A solenoid valve for gas keeps its coil outside the pressure. This tube is the wall between them, and the plunger slides in it.

Heights are from the seating face in the valve block.
- Seat: a recess 24.2 mm across and 1.5 mm deep. Below it, a 19 x 1.5 mm O-ring lies in a step 22.2 mm across and 1.15 mm deep.
- A plate with a 13.1 mm hole, screwed to the block's top, holds the tube down.
- Plunger: guide rings of 11.4 mm, 1 mm of travel, inserted from below.
- Top: a magnetic steel stop with an 11.46 mm spigot, 3.4 mm long, and a 12.6 mm shoulder at 31 mm. This joint is permanent and gas-tight.
- Coil: 12.9 mm bore, slipped on from above. Its flux must cross into the plunger and not run along the tube.
- Loads: 10 bar gauge inside; the coil's nut pulls the stop upward with up to 1.9 kN.
- Dry gas, -10 to 70 °C.
- 3,000 a year.

Between an 11.4 mm guide ring and a 12.9 mm coil bore there is little room. The tube takes an 11.5 mm bore and a 12.6 mm outside, which leaves a 0.55 mm wall and 0.15 mm a side for the coil.

That wall is enough. Gas stresses it with 1 × 5.75 / 0.55 = about 10.5 MPa round the tube. The nut's pull gives 1,900 N / 20.8 mm² = about 91 MPa along it.

The material is 304L. It is non-magnetic, so flux goes through the plunger; a magnetic tube would carry part of it past the working gap. The low-carbon grade suits the laser weld to the stop, which lies flush at 12.6 mm so that the coil still slips over.

Tube and collar are turned in one piece, so the weld at the top is the only one. The 24 mm collar, 1.5 mm thick, fills the recess and squeezes the O-ring by 23 %. A 0.3 mm bevel at the lower mouth leads the guide rings in.

The model, in OpenSCAD:

```openscad
// Guide tube.

$fn = 96;
eps = 0.01;

EDGE = 0.3;
COLLAR_D = 24;
COLLAR_T = 1.5;
TUBE_BORE = 11.5;
TUBE_D = 12.6;
TUBE_L = 31;

TUBE_PROFILE = [[COLLAR_D, 0], [COLLAR_D, COLLAR_T], [TUBE_D, COLLAR_T], [TUBE_D, TUBE_L]];

// The half section of a round piece, from [diameter, z] corners.
module half_section(points) {
    polygon([for (p = points) [p[0] / 2, p[1]]]);
}

module turned(profile) {
    rotate_extrude()
        half_section(concat(
            [[0, profile[0][1]]],
            profile,
            [[0, profile[len(profile) - 1][1]]]
        ));
}

module tube() {
    difference() {
        turned(TUBE_PROFILE);
        translate([0, 0, -eps])
            cylinder(d = TUBE_BORE, h = TUBE_L + 2 * eps);
        // countersink at the collar end
        translate([0, 0, -eps])
            cylinder(r1 = TUBE_BORE / 2 + EDGE + eps, r2 = TUBE_BORE / 2, h = EDGE + eps);
    }
}

tube();
```
